Design the rotating hub of a drive wheel with its motor inside, for an indoor robot that runs on wet floors. Distances are from the wheel's middle plane. A magnet ring, 93.94 mm outside and 22 mm long, is bonded in centrally. A 6002 bearing (32 × 9 mm) starts 6.5 mm outboard. The inboard end, at 16 mm, is closed by a cover with a 93.94 mm pilot, 3 mm long, and six 3.4 mm holes on a 101 mm circle.

A rubber tyre, 140 mm across and 44 mm wide, slides on from outboard. A 2.5 mm trim ring with five 3.4 mm holes on a 42 mm circle then holds it, flush with the tyre's side. The motor windings reach 12.5 mm outboard between radii of 28 and 40 mm. The wheel carries 120 N, three times that in knocks, and 10 N m peak. We need 4,000 a year.

The magnet ring and the bearing must share one axis, or the motor's air gap varies as the wheel turns. One cup can hold both. I die-cast it in A380, which suits 4,000 a year, then bore both seats and the cover's pilot in one chucking. Paint protects the rest from the wet.

The cup is 100 mm outside with a 94 mm bore, so its wall is 3 mm. A step 11 mm outboard locates the magnet ring. The closed face is also 3 mm thick and ends at 19.5 mm, which leaves 2.5 mm for the trim ring. The bearing sits in a central boss bored to 31.99 mm for a light press, with 0.2 mm of end room.

The cover's screws fall outside the bore, so six lobes on the rim take their M3 threads. The same lobes key the tyre: 10 N m at 50.5 mm radius is 33 N on each. Five small bosses behind the face lengthen the trim ring's threads to 8 mm. These threads run right through into the motor's space, and the cover meets the rim metal to metal, so left dry, both joints would let water creep in. I therefore put the trim ring's screws in with medium-strength threadlocker all round the thread, and the cover onto a thin bead of sealant on the rim's end face. The bead runs inside the cover's screw holes, where 1.4 mm of flat face is left, since water can also come in through those holes. Whoever undoes either joint cleans it and seals it afresh.

The part in CadQuery (millimetres):

```python
"""Wheel hub."""

import math
import cadquery as cq

WALL = 3
HUB_R, HUB_IN, HUB_OUT, HUB_BORE, HUB_SEAT = 50, -16, 19.5, 94, 11
LOBES, LOBE_R, LOBE_D, LOBE_H = 6, 50.5, 7, 14
RING_SCREWS, RING_SCREW_R = 5, 21
OUTER_BEARING, OUTER_BEARING_Z, END_PLAY = (15, 32, 9), 6.5, 0.2  # 6002
PRESS = 0.01


def tan(degrees):
    return math.tan(math.radians(degrees))


def outline(*corners):
    """A closed sketch through corners (u, v), or (u, v, fillet radius)."""
    points = [c[:2] for c in corners]
    sketch = cq.Sketch().polygon([*points, points[0]])
    for corner in corners:
        if len(corner) > 2:
            nearest = cq.selectors.NearestToPointSelector((*corner[:2], 0))
            sketch = sketch.reset().vertices(nearest).fillet(corner[2])
    return sketch.reset()


def spun(*corners):
    """An outline of (radius, z) revolved about z."""
    return cq.Workplane("XZ").placeSketch(outline(*corners)).revolve(360, (0, 0, 0), (0, 1, 0))


def peg(d, z0, z1, draft=0):
    """A round from z0, where it is d across, to z1, narrowing by the draft."""
    return spun((0, z0), (d / 2, z0), (d / 2 - abs(z1 - z0) * tan(draft), z1), (0, z1))


bore, (_, seat, width) = HUB_BORE / 2, OUTER_BEARING
floor, shoulder = HUB_OUT - WALL, OUTER_BEARING_Z + width + END_PLAY

hub = spun(
    (0, HUB_OUT), (HUB_R - 0.6, HUB_OUT, 2), (HUB_R, HUB_IN),
    (bore + 0.4, HUB_IN), (bore, HUB_IN + 0.4), (bore, HUB_SEAT),
    (bore - 1.6, HUB_SEAT), (bore - 1.9, floor, 1.5),
    (seat / 2 + 3.6, floor, 1), (seat / 2 + 3, OUTER_BEARING_Z),
    (seat / 2 + 0.4, OUTER_BEARING_Z), ((seat - PRESS) / 2, OUTER_BEARING_Z + 0.4), ((seat - PRESS) / 2, shoulder),
    (seat / 2 - 2.5, shoulder), (seat / 2 - 2.7, floor), (0, floor),
)

# The hub's screw lobes, which also key the tyre.
lobe = (
    peg(LOBE_D, HUB_IN, HUB_IN + LOBE_H, 1.5)
    .translate((LOBE_R, 0, 0))
    .cut(peg(2 * bore + 1.5, -30, 30))
)
for k in range(LOBES):
    hub = hub.union(lobe.rotate((0, 0, 0), (0, 0, 1), 360 / LOBES * (k + 0.5)))

ring = cq.Workplane("XY").polarArray(RING_SCREW_R, 0, 360, RING_SCREWS)
hub = hub.union(ring.eachpoint(peg(7, floor + 1, floor - 5, 3).val()))
hub = hub.cut(ring.eachpoint(peg(3, floor - 6, HUB_OUT + 1).val()))  # right through: threadlocker keeps the water out

lobe_hole = spun(
    (0, HUB_IN - 1), (1.5, HUB_IN - 1), (1.5, HUB_IN + 9),
    (1.25, HUB_IN + 9), (1.25, HUB_IN + 10.5), (0, HUB_IN + 11.2),
)
hub = hub.cut(
    cq.Workplane("XY")
    .polarArray(LOBE_R, 180 / LOBES, 360, LOBES)
    .eachpoint(lobe_hole.val())
)

result = hub
```
